A 17 kg spraying drone stands on two leg frames, one in front and one behind, each joining the left skid to the right one. The datum is the middle of the frame's top, on its axis; z is up.

- Two saddles under the deck grip a 14 mm round, each 12 mm wide, at x = ±62. A 3 mm pin enters from above in each.
- Skid axes lie at x = ±245, z = −373. The legs reach them at 12.5° from vertical, in joints bored 14 mm, and must stop 9 mm short of the skid's axis.
- M3 bolts cross each leg at right angles, in the frame's plane, at z = −352.5 and z = −237.7.
- A tank 256 mm wide hangs between the legs, from z = −16 to z = −120.
- A landing puts 125 N upward on each foot.
- Wet, muddy use; 120 a year.

One bent tube makes both legs and the beam between them, so there is no joint at the corners where a separate leg would have to carry the bending.

The joints set 14 mm outside; the wall is mine to choose. With 2 mm, the section keeps about 150 mm³ at the saddle's pin hole. There, 125 N × 183 mm gives about 150 MPa, against a yield of at least 240 MPa for 6061-T6.

Each corner turns 77.5° at a radius of 35 mm, 2.5 times the diameter. That is tight for hardened tube, so it is bent soft and then aged to full strength. The bend leaves over 25 mm beside the tank and a straight top of about 268 mm for the saddles.

Bolt holes of 3.2 mm go through both walls. The pin holes, 3.3 mm, go through the upper wall only and leave the lower wall whole. They are drilled after bending, so that they match the finished shape. Anodising protects the surface.

The model, in build123d:

```python
"""Hoop."""

import math
from build123d import *

SIDES = (-1, 1)
PLATE_T = 2
DECK_Z = 400
PIN_HOLE = 3.3
TUBE_D = 14
HOOP_WALL = 2
HOOP_BEND = 35
SPLAY = 12.5
SADDLE_SEAT = 10
SADDLE_X = 62
HOOP_Z = DECK_Z - PLATE_T - SADDLE_SEAT
SKID_X = 245
SLEEVE_D = 30
SKID_Z, TUBE_GAP = SLEEVE_D / 2, TUBE_D / 2 + 2
LEAN = math.tan(math.radians(SPLAY))
HOOP_CORNER = SKID_X - LEAN * (HOOP_Z - SKID_Z)
LEG_L = math.hypot(SKID_X - HOOP_CORNER, HOOP_Z - SKID_Z) - TUBE_GAP
RAIL_X = 215
RAIL_Z = SKID_Z + (SKID_X - RAIL_X) / LEAN
TEE_BOLT = 21
TEE_HOLE = 3.2


def along(origin, z, x=None):
    """A place whose z axis points the given way."""
    return Plane(origin, z_dir=z, x_dir=x).location if x else Plane(origin, z_dir=z).location


def bolt_hole(centre, way):
    """A hole through both walls of a tube: its mouth, its way, its diameter and its depth."""
    way = Vector(way).normalized()
    return Vector(centre) + way * TUBE_D / 2, -way, TEE_HOLE, TUBE_D + 2


def wall_hole(x, z, d):
    """A hole through the upper or the lower wall of a tube that lies along x."""
    return Vector(x, 0, z), Vector(0, 0, -z).normalized(), d, abs(z)


FOOT_BOLT_Z = SKID_Z + TEE_BOLT * math.cos(math.radians(SPLAY))
HOOP_HOLES = ([bolt_hole((i * (SKID_X - LEAN * (z - SKID_Z)), 0, z - HOOP_Z), (i, 0, LEAN)) for i in SIDES for z in (FOOT_BOLT_Z, RAIL_Z)]
              + [wall_hole(i * SADDLE_X, TUBE_D / 2, PIN_HOLE) for i in SIDES])


def hoop_path():
    foot = Vector(HOOP_CORNER, 0, 0) + Vector(LEAN, 0, -1).normalized() * LEG_L
    return [Vector(-foot.X, 0, foot.Z), Vector(-HOOP_CORNER, 0, 0), Vector(HOOP_CORNER, 0, 0), foot]


points = hoop_path()
radius = HOOP_BEND
wall = HOOP_WALL
holes = HOOP_HOLES

with BuildPart() as part:
    with BuildLine() as path:
        FilletPolyline(*points, radius=radius)
    with BuildSketch(Plane(points[0], z_dir=points[1] - points[0])):
        Circle(TUBE_D / 2)
        Circle(TUBE_D / 2 - wall, mode=Mode.SUBTRACT)
    sweep(path=path.line)
    for mouth, inward, size, depth in holes:
        with Locations(along(mouth, inward)):
            Cylinder(size / 2, 2 * depth, mode=Mode.SUBTRACT)

result = part.part
```
